You have the link between the robot's roll shaft and its wrist. Distances are from its rear joint face, forward along the roll axis.

Rear: the shaft's flange has a 100 mm spigot, twelve M12 screws on 138 mm, whose heads stand in gear oil, and an 8 mm dowel at 69 mm radius, at the top, midway between two screws. A 64 mm cable nose reaches in 62 mm.

Front, at 404 mm: the wrist has a 150 mm spigot, ten M10 threads on 192 mm at 30 degree steps, the nearest 45 degrees from the left side, and a radial slot for an 8 mm dowel at 96 mm radius, at the top. Its motor reaches back 256 mm into your part. The body's corners lie 65 mm from the axis. A connector box 52 mm wide reaches 75 mm on the left, 152 mm behind the front face. Its plugs and cables need access. An 11 mm loop clamp holds the cables near the axis; its M6 screw goes in from the left, 81 mm from the rear face and 12 mm below the axis.

Load: 150 kg, 472 mm beyond the front face, plus a 75 kg wrist 200 mm beyond it, in any roll position. Peak twist is 2,300 N m. 600 a year.

The motor has to slide in from the front with its box sticking out. That makes this a tube with a slot that runs out through the front flange. Cast ductile iron gives tube, flanges and openings in one piece.

The bore is 140 mm, 5 mm clear of the motor's corners, and the wall is 11 mm. The slot is 58 mm wide, leaves 3 mm beside the box, and runs back far enough to reach plugs and cable clamp. A shorter window opposite carries the core.

The weakest section has both openings. With them at top and bottom, 1,480 N m × 75.6 / 7.85 × 10⁶ mm⁴ gives 14 MPa, so bending is no worry. Twist is, because a slotted tube is far weaker in it than a closed one. The bolted wrist closes the slot's open end, but strength and stiffness in twist are to be tested.

The 162 mm outside leaves 7 mm beside the M10 heads. On a raw cast face with 2 degrees of draft, a 16 mm head would gape by 0.6 mm at one side. So the front flange's back is cast with 3 mm of stock and turned square, which leaves the flange 24 mm thick. The cut stops 2 mm inside the heads, clear of the cast fillet at the tube. Two O-ring grooves, inside and outside the rear screws, keep the oil back. The rear dowel gets a radial slot, since the spigot already centres the joint.

The part in CadQuery (millimetres):

```python
"""Forearm. The roll axis is x, and forward is -x: the rear joint face lies at x = -211, the front one at x = -615. Left is -y, up is z."""

import math
import cadquery as cq

STOCK, DRAFT, LEAD_IN = 3, 2, 1
PITCH = {6: 1, 12: 1.75}
CLEAR = {10: 11}
GROOVE_DEPTH = 2.4
GROOVE_WIDTH = 4
DOWEL, DOWEL_LENGTH = 8, 20
DOWEL_SUNK = 13
SLOT_LENGTH, SLOT_WIDTH = DOWEL + 1, DOWEL + 0.03
FOREARM_FACE = -615
FOREARM_BACK = -211
WINDOW = 58
FLANGE_BACK = -591  # the M10 heads bear on it
SLOT_END, FAR_WINDOW_X = -272, (-424, -296)
FOREARM_CLIP = (-292, 2, -12)
WRIST_SPIGOT = 150
WRIST_CIRCLE = 192
SHAFT_SPIGOT = 100
SHAFT_CIRCLE = 138
SHAFT_RINGS = (108, 157)

# (x, radius) or (x, radius, fillet)
FOREARM = [
    # wrist spigot's seat, with its lead-in
    (FOREARM_FACE, WRIST_SPIGOT / 2 + LEAD_IN),
    (FOREARM_FACE + LEAD_IN, WRIST_SPIGOT / 2),
    (FOREARM_FACE + 7, WRIST_SPIGOT / 2),
    # room inside
    (FOREARM_FACE + 7, 70),
    (-262, 70, 30),
    (-236, 36, 8),
    (FOREARM_BACK - 7, 36),
    # shaft spigot's seat, with its lead-in
    (FOREARM_BACK - 7, SHAFT_SPIGOT / 2),
    (FOREARM_BACK - LEAD_IN, SHAFT_SPIGOT / 2),
    (FOREARM_BACK, SHAFT_SPIGOT / 2 + LEAD_IN),
    # outside
    (FOREARM_BACK, 93),
    (-226, 93, 20),
    (-310, 81, 400),
    (FLANGE_BACK + STOCK, 81, 4),
    # turned off square, clear of the cast fillet
    (FLANGE_BACK + STOCK, 86),
    (FLANGE_BACK, 86, 1),
    (FLANGE_BACK, 108),
    (FOREARM_FACE, 108),
]


def outline(corners):
    """A face from corners (u, v) or (u, v, radius)."""
    points = [c[:2] for c in corners]
    sketch = cq.Sketch().polygon([*points, points[0]])
    for u, v, radius in (c for c in corners if len(c) == 3):
        sketch = sketch.reset().vertices(cq.selectors.NearestToPointSelector((u, v, 0))).fillet(radius)
    return sketch.reset()


def drill(places, d, depth, tapped=False):
    """Drill bits that go down from the places on a workplane."""
    r = round(d - PITCH[d] + 0.01, 1) / 2 if tapped else d / 2
    deep = depth + 3 * PITCH[d] if tapped else depth
    thread = [(d / 2, -depth), (r, -depth)] if tapped else []
    bit = (
        cq.Workplane("XZ")
        .polyline([(0, 0.5), (d / 2, 0.5), *thread, (r, -deep), (0, -deep - 0.6 * r)])
        .close()
        .revolve(360, (0, 0, 0), (0, 1, 0))
        .val()
    )
    return places.eachpoint(lambda place: bit.moved(place), True)


forearm = cq.Workplane("XY").placeSketch(outline(FOREARM)).revolve(360, (0, 0, 0), (1, 0, 0))

# windows on the left and on the far side
for (start, end), way in (((FOREARM_FACE - WINDOW, SLOT_END), 1), (FAR_WINDOW_X, -1)):
    forearm = forearm.cut(
        cq.Workplane("XZ").center((start + end) / 2, 0).slot2D(end - start, WINDOW).extrude(way * 120)
    )

# drafted boss for the loop clamp
clip_x, clip_y, clip_z = FOREARM_CLIP
boss = cq.Solid.makeCone(
    9 + 70 * math.tan(math.radians(DRAFT)),
    9,
    70,
    pnt=cq.Vector(clip_x, clip_y + 70, clip_z),
    dir=cq.Vector(0, -1, 0),
)
forearm = forearm.union(cq.Workplane(obj=boss).faces("<Y").edges().fillet(2))

# O-ring grooves in the rear joint face
back = cq.Workplane("YZ", origin=(FOREARM_BACK, 0, 0))
for bore in SHAFT_RINGS:
    inner = (bore - 1) / 2
    forearm = forearm.cut(back.circle(inner + GROOVE_WIDTH).circle(inner).extrude(-GROOVE_DEPTH))

# slot that holds the shaft's dowel across, and leaves it free along
forearm = forearm.cut(
    back.center(0, SHAFT_CIRCLE / 2)
    .slot2D(SLOT_LENGTH, SLOT_WIDTH, 90)
    .extrude(-(DOWEL_LENGTH - DOWEL_SUNK + 2))
)

# joint screws and the wrist's dowel
front = cq.Workplane(cq.Plane(origin=(FOREARM_FACE, 0, 0), xDir=(0, -1, 0), normal=(-1, 0, 0)))
forearm = (
    forearm.cut(drill(front.polarArray(WRIST_CIRCLE / 2, 45, 270, 10), CLEAR[10], 26))
    .cut(drill(back.polarArray(SHAFT_CIRCLE / 2, 15, 360, 12), 12, 23, True))
    .cut(drill(front.pushPoints([(0, WRIST_CIRCLE / 2)]), DOWEL, DOWEL_SUNK + 1))
)

# clamp screw
forearm = forearm.cut(drill(cq.Workplane("XZ", origin=FOREARM_CLIP).pushPoints([(0, 0)]), 6, 14, True))

# tapped holes in the flange's rim, on both sides of the window
for a in (150, 210):
    y, z = math.cos(math.radians(a)), math.sin(math.radians(a))
    rim = cq.Workplane(cq.Plane(origin=(FOREARM_FACE + 12, 108 * y, 108 * z), xDir=(1, 0, 0), normal=(0, y, z)))
    forearm = forearm.cut(drill(rim.pushPoints([(0, 0)]), 6, 8, True))

# zero mark: it stands in line with a mark on the arm behind when the roll axis is at zero
zero_mark = cq.Workplane("XZ", origin=(FOREARM_BACK - 8, -93, 0)).pushPoints([(0, 0)])
forearm = forearm.cut(drill(zero_mark, 6, 4))

result = forearm
```
